The fixed half of a drone's outer-rotor motor must carry the stator (100 mm outside, 74 mm bore, 33 mm high) and two 25 x 37 x 7 bearings on one axis. From the mounting face, the bearings sit at 8 to 15 and 35 to 42 mm, the stator at 12 to 45 mm with coils reaching down to 9 mm, and a rotor 110 mm across turns above 11 mm; a cap fills the bearing bore below 8 mm, and four M5 cap screws on a 56 mm circle, driven from above, hold the base down. The mount under it is 56 mm long in X and 60 mm wide, and a plastic pod closes round the base's edge with a 107.7 mm opening, 5.6 to 8.2 mm up. It bears 260 N of thrust and 19 N m of torque, needs cooling air through the winding, works in spray and dust, and is made 240,000 times a year.

Two concentric tubes on a 3 mm floor do the work: the inner one holds the bearings, the outer one the stator. The 11 mm ring between them takes the 8.5 mm screw heads. Torque puts 19 / (4 x 0.028) = 170 N on each screw, which is little for an M5.

I die-cast it in A380, because thin round walls with draft suit a die at this volume. The stator stands on a ledge 2 mm wide. Between the bearings the bore narrows to 33.6 mm, so each bearing is pressed in from its own end against a shoulder, and that shoulder takes the thrust.

The air gap depends on how true the seats run. The stator seat is turned first and then holds the piece while both bearing seats are bored in one chucking, to 36.97 mm for a press fit. Eight windows in the floor, under the coils, let air through. The 108 mm rim stops 3 mm below the rotor.

The ring between the tubes needs drains of its own. On an upright motor it is a cup 39.5 mm deep, and the screws plug their holes; without drains it would fill and spill over the inner tube, the lower of the two by 2.5 mm, onto the upper bearing. So the floor has two 4 mm drain holes on the X axis, 31 mm to either side of the centre, where they open 1 mm beyond the ends of the mount.

CAD program (build123d, mm):

```python
"""Motor base."""

from math import cos, pi, sin
from build123d import *

DEG = pi / 180
BASE_D = 108
MOTOR_PCD = 56
STATOR_H = 33
STATOR_BORE = 74
STATOR_Z = 12
BEARING_SEAT = 36.97
BEARING_W = 7
BEARING_Z = (8, 35)
BEARING_SHOULDER = 33.6


def outline(points, r=0):
    """A polygon with rounded corners; a third number on a point is its own radius."""
    turn = sum(a[0] * b[1] - b[0] * a[1] for a, b in zip(points, [*points[1:], points[0]]))
    with BuildSketch() as sketch:
        Polygon(*[p[:2] for p in (points if turn > 0 else points[::-1])], align=None)
        for p in points:
            if radius := p[2] if len(p) > 2 else r:
                fillet(sketch.vertices().sort_by_distance((*p[:2], 0))[0], radius)
    return sketch.sketch


def disc(d, at=(0, 0)):
    with BuildSketch() as sketch:
        with Locations(at):
            Circle(d / 2)
    return sketch.sketch


def polar(r, count, start=0):
    return [(r * cos((start + 360 * k / count) * DEG), r * sin((start + 360 * k / count) * DEG)) for k in range(count)]


def spun(point, angle):
    c, s = cos(angle * DEG), sin(angle * DEG)
    return (point[0] * c - point[1] * s, point[0] * s + point[1] * c, *point[2:])


def pad(sketches, z0, z1, draft=0, on=Plane.XY, mode=Mode.ADD):
    """Extrudes a sketch, or several, from height z0 to z1 over a plane; with draft it narrows toward z1."""
    solids = []
    for sketch in sketches if isinstance(sketches, list) else [sketches]:
        solid = extrude(sketch, z1 - z0, dir=(0, 0, 1), mode=Mode.PRIVATE).solid()
        if draft:
            sides = [face for face in solid.faces() if abs(face.normal_at().Z) < 0.5]
            solid = solid.draft(sides, Plane.XY, draft if z1 > z0 else -draft)
        solids.append(solid.moved(on.offset(z0).location))
    return add(solids, mode=mode)


def pocket(sketches, z0, z1, draft=0, on=Plane.XY):
    pad(sketches, z0, z1, draft, on, Mode.SUBTRACT)


def turned(profile, on=Plane.XY, arc=360, mode=Mode.ADD):
    """Revolves (radius, height) points about the normal of a plane."""
    revolve(outline(profile).moved(on.location * Plane.XZ.location), Axis(on.origin, on.z_dir), arc, mode=mode)


machined = True

r, seat, top = BASE_D / 2, STATOR_BORE / 2 - 0.03, STATOR_Z + STATOR_H
bore, shoulder, lip, low, high = BEARING_SEAT / 2, BEARING_SHOULDER / 2, BEARING_Z[1] + BEARING_W, BEARING_Z[0] + BEARING_W, BEARING_Z[1]
inside = ([(bore + 0.5, lip + 0.5), (bore, lip), (bore, high), (shoulder, high), (shoulder, low), (bore, low), (bore, 0.5), (bore + 0.5, 0)] if machined else
          [(bore - 0.3, lip + 0.5), (bore - 0.7, high + 0.4), (shoulder - 0.9, high + 0.4), (shoulder - 0.3, low - 0.4), (bore - 0.8, low - 0.4), (bore - 0.3, 0)])
outside = [(39, STATOR_Z), (seat, STATOR_Z), (seat, top - 0.5), (seat - 0.5, top)] if machined else [(39, STATOR_Z + 0.4), (seat + 0.9, STATOR_Z + 0.4), (seat + 0.3, top)]
with BuildPart() as part:
    turned([*inside, (r, 0), (r - 0.2, 8), (r - 2.2, 8), (r - 2.5, 3), (39.3, 3), *outside, (34.3, top), (33.2, 3), (22.3, 3), (21.3, lip + 0.5)])
    pocket([outline([spun(p, angle) for p in ((40, -9), (50.5, -9), (50.5, 9), (40, 9))], 4) for angle in range(0, 360, 45)], 3, 0, 3)
    pocket([disc(5.8, at) for at in polar(MOTOR_PCD / 2, 4, 45)], 3, 0, 3)
    pocket([disc(4, at) for at in polar(31, 2)], 3, 0, 3)  # drains between the tubes, just beyond the ends of the mount

result = part.part
```
